- Datum: centre of a piezo blade's tip; x sideways, toward the frame, in mm.
- The part joins the blade's tip to a film hinge that drives a camera head.
- Blade: 0.32 thick and 0.6 high; its end has a tenon 0.4 high that stands out 0.15.
- Hinge film: bonded to the front face. Its axis is at x = −0.45, it is 2.6 high, and it needs 0.08 free on this side of the axis.
- Frame: two rails begin at x = 0.386, with 1.33 clear between them. The tip moves ±0.08 along x.
- Force: 0.09 N along x, either way.
- Small errors in the blade's position mustn't turn the head at rest.
- Dry air; 20 are needed a year.

If the tenon fitted tightly, any error in the blade's position would turn the head through a very short lever. So it floats. The slot is 0.47 × 0.55 mm, 0.15 mm larger than the tenon each way, and the glue sets while the film lies flat and holds the head at zero. The play then puts no error on the pan.

I cut the tab from 0.2 mm phenolic laminate by laser. That is 0.05 mm deeper than the tenon is long, so the tenon can't press on the film in front.

The hinge edge is at x = −0.37, which leaves the film its 0.08 mm, and is 2.6 mm high to back the hinge fully. From x = −0.15 the tab narrows to 1.0 mm at x = 0.35. When the tip moves toward the frame, this end goes in between the rails; there it is at most 1.15 mm high in a 1.33 mm opening.

The part in FreeCAD (millimetres):

```python
"""Tip tab. The blade's tenon floats in its slot while the flat films hold the camera head at zero; glued so, the play puts no error on the pan."""

import FreeCAD as App
import Part
from FreeCAD import Vector

plate_t = 0.2
slot_play = 0.15  # of every cut slot and hole; what stands in it is set in a jig and glued
corner_r = 0.1
pan_y = -3.9
link_l = 0.55
tip_flexure_y = pan_y + link_l
flexure_gap, flexure_h = 0.16, 2.6  # the films buckle at 0.11 N or more, so a held head stalls the blade; full pan bends them 1.3%, 2% at the root
blade_y = -2.9
pzt_t, core_t = 0.135, 0.05
blade_t = 2 * pzt_t + core_t
tenon_h = 0.4
tab_flare, tab_w, tab_h = -0.15, 0.35, 1.0


def mirrored(half):
    """The corners of an outline that is symmetric about X, from those of its upper half."""
    return [*[(x, -y) for x, y in half], *half[::-1]]


def tab_outline():
    """It narrows to pass between the rails."""
    corners = mirrored([(tip_flexure_y - blade_y + flexure_gap / 2, flexure_h / 2), (tab_flare, flexure_h / 2), (tab_w, tab_h / 2)])
    points = [Vector(x, y, 0) for x, y in corners]
    return Part.Face(Part.makePolygon(points + points[:1]))


slot_w, slot_h = blade_t + slot_play, tenon_h + slot_play
slot = Part.makeBox(slot_w, slot_h, 3 * plate_t, Vector(-slot_w / 2, -slot_h / 2, -plate_t))
slot = slot.makeFillet(corner_r, [e for e in slot.Edges if abs(e.CenterOfMass.z - plate_t / 2) < 1e-6])

tab = tab_outline().extrude(Vector(0, 0, plate_t)).cut(slot)

result = tab
Part.show(result)
```
